To the left of the needle, the bed of a sewing machine has an opening to the mechanism below, and it needs a lid that cloth can glide over. The lid runs in a dovetail groove 3 mm deep, 68 mm wide at the bed's surface, with 60° flanks that widen downward. The groove is open at the bed's left end, and the throat plate closes it 96.5 mm further in. The lid must end flush with the bed's surface and left end, and draw out to the left without loosening any screws, with the help of a pointed tool. A ball plunger in the groove's floor, on the centre line and 35 mm from the left end, pushes up with 10 N to brake it. Oil and lint are about. Yearly need: 400.

The groove settles most of the section, so what remains is fit, material and a way to pull the lid out. I cut it from 3 mm C45 plate, grind it down to 2.83 mm and the two long edges to 60°, and blacken it against rust. Plate of the groove's full depth is level with the bed when it lies on the groove's floor.

But the lid doesn't lie there. On the floor it has 0.1 mm of play on each side, which slides by hand, and the plunger's 10 N presses it up against the flanks, so it neither rattles nor creeps. That lifts it by 0.1 × tan 60°, about 0.17 mm, and a lid of the full 3 mm would stand that much above the bed. So it is 2.83 mm thick, 68 mm wide on top and 71.3 mm wide on its underside, and the plunger holds it level with the bed. Its length is 96.4 mm, 0.1 mm short of the throat plate. A 3 mm hole, countersunk to 5 mm, lies 8 mm from the left end; a pointed tool in it draws the lid out, so no knob stands up to catch the cloth.

CAD program (OpenSCAD, mm):

```openscad
// Left slide. x counts from the needle, 105 mm from the bed's left end, y from the groove's centre line and z from the bed's surface.

$fn = 96;

END = 0.1;
BED_X = [-105, 400];
SLIDE_HALF = 34;
SLIDE_T = 3;
DOVETAIL = 60;
THROAT_HALF = 8.5;
LEFT_SLIDE_X = [BED_X[0], -THROAT_HALF - END];
eps = 0.01;

// Drawn as the plunger holds it, up against the flanks: the play at its sides is then room under it.
module dovetail(xs, play = 0) {
    thick = SLIDE_T - play * tan(DOVETAIL);
    half = SLIDE_HALF;
    foot = SLIDE_HALF + thick / tan(DOVETAIL);
    translate([xs[0], 0, 0])
        rotate([90, 0, 90])
            linear_extrude(xs[1] - xs[0])
                polygon([[-foot, -thick], [foot, -thick], [half, 0], [-half, 0]]);
}

// Countersunk hole, down from z = 0.
module csk_hole(d, csk_d, csk_angle, depth) {
    slope = tan(csk_angle / 2);
    csk_depth = csk_d / 2 / slope;
    translate([0, 0, -depth - eps])
        cylinder(h = depth + 2 * eps, d = d);
    translate([0, 0, -csk_depth])
        cylinder(h = csk_depth + eps, r1 = 0, r2 = csk_d / 2 + eps * slope);
}

module left_slide() {
    difference() {
        dovetail(LEFT_SLIDE_X, END);
        translate([BED_X[0] + 8, 0, 0])
            csk_hole(3, 5, 90, SLIDE_T);
    }
}

left_slide();
```
